- Job: bridge the two supports of a die sorter's microscope boom and carry the boom.
- Datum: middle of the front edge of the front support's top; x right, y back, z up. Both supports end at z = 0.
- Front support: top 116 x 25 mm, M6 threads 14 deep at (±38, 12.5). A lip 9 mm high stands along its left end, at x = -58.
- Rear support: top 50 x 30 mm centred on (-5, 230), M6 threads 14 deep at (-5, 223) and (-5, 237).
- Boom: needs M6 threads at (±38, 99) and (±38, 205). Its base may reach forward to y = 0 but ends before y = 215.
- Load: boom and microscope, 5 kg, acting 235 mm ahead of the front edge. The image must not tremble.
- Indoors, on a clean bench; 40 a year.

The load hangs far forward, so the boom tries to bend the plate between its supports. The front support pushes up with 105 N, 86.5 mm ahead of the boom's front screws: 9.1 N m. Across the two threads there, 104 mm of width at 15 mm thick gives 3,900 mm³, so the stress is only 2.3 MPa.

Stiffness decides instead. A 10 mm plate would bend 3.4 times as much, and 15 mm also gives the boom's M6 screws a long thread right through.

The outline, 116 x 245 mm, just covers both supports, with its left side against the lip. The front screws are sunk 6 mm, flush with the top, because the boom's base may lie over them; 9 mm of metal stays under their heads. The rear screws lie behind the base and keep plain holes.

It is milled from aluminium 6061 from both sides and painted. The front edge also has one M3 thread.

The part in FreeCAD (millimetres):

```python
"""Cap plate."""

import FreeCAD as App
import Part
from FreeCAD import Vector


def grid(us, vs):
    return [Vector(u, v, 0) for u in us for v in vs]


def both(half):
    return (-half, half)


def shifted(points, by):
    return [point + by for point in points]


PITCH = {2: 0.4, 2.5: 0.45, 3: 0.5, 4: 0.7, 5: 0.8, 6: 1}
CLEAR = {2: 2.4, 2.5: 2.9, 3: 3.4, 4: 4.5, 5: 5.5, 6: 6.6}
COUNTERBORE = {3: 6.5, 4: 8, 5: 10, 6: 11}
LEG_Y = 420
LEG_T = 25
LEG_TOP_SCREWS = both(38)
CAP_PLATE = (116, 245, 15)
CAP_PLATE_X = -74
MOUNT_SCREWS = grid(both(38), (99, 205))
POST_AT = (-79, 650)
POST_TOP_SCREWS = grid([0], both(7))
DOWN = Vector(0, 0, -1)


def drilled(shape, places, diameter, depth, way=DOWN):
    for place in places:
        shape = shape.cut(Part.makeCylinder(diameter / 2, depth, place, way))
    return shape


def tapped(shape, places, size, depth, way=DOWN, blind=True):
    shape = drilled(shape, places, size, depth, way)
    if blind:
        shape = drilled(shape, places, size - PITCH[size], depth + 2 * PITCH[size], way)
    return shape


def counterbored(shape, places, size, depth, sunk):
    shape = drilled(shape, places, CLEAR[size], depth)
    return drilled(shape, places, COUNTERBORE[size], sunk)


width, depth, thick = CAP_PLATE
top = Vector(0, 0, thick)

plate = Part.makeBox(width, depth, thick, Vector(-width / 2, 0, 0))
plate = plate.makeFillet(2, [e for e in plate.Edges if e.BoundBox.ZLength > thick / 2])

plate = counterbored(plate, shifted(grid(LEG_TOP_SCREWS, [LEG_T / 2]), top), 6, thick, 6)
post = Vector(POST_AT[0] - CAP_PLATE_X, POST_AT[1] - LEG_Y, thick)
plate = drilled(plate, shifted(POST_TOP_SCREWS, post), CLEAR[6], thick)
plate = tapped(plate, shifted(MOUNT_SCREWS, top), 6, thick, blind=False)
plate = tapped(plate, [Vector(0, 0, thick - 4)], 3, 6, Vector(0, 1, 0))

result = plate
Part.show(result)
```
